A quick-release rail clamp is shut by a cam lever that pulls a 4.5 mm bolt through an aluminium base, and this part takes the cam's thrust on the base's side wall. Measured from the bolt's axis, it sits in a notch of a 1.5 mm thick side plate that reaches from 5.8 mm ahead to 10.8 mm behind and up to 4.5 mm above; the base's underside is 5.9 mm below. The cam has two cheeks, together 3.6 mm wide, in a lever that reaches 4.1 mm above and below the axis. They bear between 2 mm ahead and 7 mm behind it, and slide over a corner of 2.5 mm radius at 820 N. The joint is greased, and stands outdoors in rain; 6,000 are needed a year.

A steel corner of 2.5 mm radius with 820 N on 3.6 mm of width presses with about 1,800 MPa. Aluminium would dent at once, so the pad is 16MnCr5 sheet, 0.6 mm thick, case-hardened to 58 HRC. The highest shear lies only about 0.06 mm deep, inside the 0.15 mm case.

The plate is 16.2 mm long and 10.1 mm high. That leaves 0.2 mm at each end of the notch, whose walls, thicker than the pad, keep it from turning or sliding with the cam. The hole is 4.8 mm, 0.3 mm wider than the bolt, and stands 2.5 mm off the middle because the cam bears mostly behind the bolt. Along the lower edge a ledge is bent up to 5.2 mm, its top 1.1 mm below the lever. The inside bend radius is 0.9 mm, one and a half times the thickness. The bend sets the sheet's thickness, for it must keep out of the cam's way. In 0.8 mm sheet its radius would be 1.2 mm, and the flat would end 3.8 mm below the bolt's axis. The lever reaches 4.1 mm, where that bend would have risen by almost 0.04 mm, so the lower cheek would bear on its edge and press with far more than 1,800 MPa. In 0.6 mm sheet the flat reaches 4.3 mm down, 0.2 mm past the lever, against the 0.15 mm that the pad can rise on the bolt. The bolt's nut is set to suit the pad's thickness. The blank is cut flat, bent, hardened, tumbled and blackened.

The model, in OpenSCAD:

```openscad
// Thrust pad. Lies on z = 0, with the bolt's hole on the origin and the ledge standing up.

$fn = 96;

BASE_L = 48;
NOTCH_X = BASE_L / 2;
NOTCH_W = 16.6;
PAD_T = 0.6;
PAD_W = NOTCH_W - 0.4;
PAD_Z = 0.1;
PAD_H = 10.1;
PAD_LEDGE = 5.2;
PAD_HOLE = 4.8;
PAD_BEND = 1.5 * PAD_T;  // the tightest bend that this steel takes; in thicker sheet it would reach under the lever's cheek
BOLT_X = 21.5;
BOLT_Z = 5.9;

low = PAD_Z - BOLT_Z;
eps = 0.01;

function arc(c, r, from, to, n = $fn / 4) =
    [for (i = [0:n]) let (a = from + (to - from) * i / n) c + r * [cos(a), sin(a)]];

module angle() {
    bend = [low + PAD_T + PAD_BEND, PAD_T + PAD_BEND];

    translate([NOTCH_X - BOLT_X, 0, 0])
        rotate([90, 0, 90])
            linear_extrude(height = PAD_W, center = true)
                polygon(concat(
                    [[low + PAD_H, 0], [low + PAD_H, PAD_T]],
                    arc(bend, PAD_BEND, 270, 180),
                    [[low + PAD_T, PAD_LEDGE], [low, PAD_LEDGE]],
                    arc(bend, PAD_BEND + PAD_T, 180, 270)
                ));
}

difference() {
    angle();
    translate([0, 0, -eps])
        cylinder(d = PAD_HOLE, h = PAD_T + 2 * eps);
}
```
